A thumb latch keeps a drone's battery and cargo cassette in its bay, and this is the pin that it swings on. Start from the inner face of a 2 mm side frame with a 4.5 mm hole. On that face lies a plastic rail, 3 mm thick here, with a 6.2 mm hole, and on the rail lies the latch, 3 mm thick with a 6.2 mm bore, which must swing 10 degrees freely. The cassette slides past 11 mm from the frame. An M4 lock nut, 5 mm high, goes on outside the frame. If the aircraft tips nose down, the 9.2 kg cassette hangs on two latches, 45 N each. Rain reaches the pin, and nobody will oil it. With two on each drone, we need 120 a year.

The latch must stay free however hard the nut is tightened, so the pin is a shoulder screw whose shoulder seats on the metal frame and not on the plastic rail. The shoulder is 6 mm across and 6.4 mm long: 3 mm of rail, 3 mm of latch and 0.4 mm of play.

The head is 9 mm across and 2.5 mm high. It ends 8.9 mm from the frame and clears the cassette by 2.1 mm. A screwdriver slot, 1 mm wide, holds the pin while the nut goes on. The M4 end is 9 mm long, which covers frame and nut with 2 mm to spare. A short relief behind the thread lets the shoulder seat fully.

That relief, 3.04 mm across, is the weakest place. Even without help from the rail, 45 N at 4.7 mm gives about 77 MPa. I turn it from 303 stainless, which cuts well and needs no coating in the rain, and mill the slot afterwards.

The part in CadQuery (millimetres):

```python
"""Latch pivot."""

import cadquery as cq

RAIL_T = 10
GROOVE_DEPTH = 7
LATCH_T = 3


def shoulder_screw(head, shoulder, thread):
    """Each is (diameter, length); z = 0 is the shoulder's seat."""
    top, r = shoulder[1] + head[1], thread[0] / 2
    profile = [(0, top), (head[0] / 2, top), (head[0] / 2, shoulder[1]), (shoulder[0] / 2, shoulder[1]),
               (shoulder[0] / 2, 0), (0.76 * r, 0), (0.76 * r, -0.35 * thread[0]), (r, -0.35 * thread[0]),
               (r, 0.5 - thread[1]), (r - 0.5, -thread[1]), (0, -thread[1])]
    slot = cq.Workplane("XY", origin=(0, 0, top)).rect(2 * head[0], 1).extrude(-1)
    return cq.Workplane("XZ").polyline(profile).close().revolve(360, (0, 0, 0), (0, 1, 0)).cut(slot)


LATCH_PIVOT = ((9, 2.5), (6, RAIL_T - GROOVE_DEPTH + LATCH_T + 0.4), (4, 9))  # its shoulder passes through the rail and seats on the side frame

result = shoulder_screw(*LATCH_PIVOT)
```
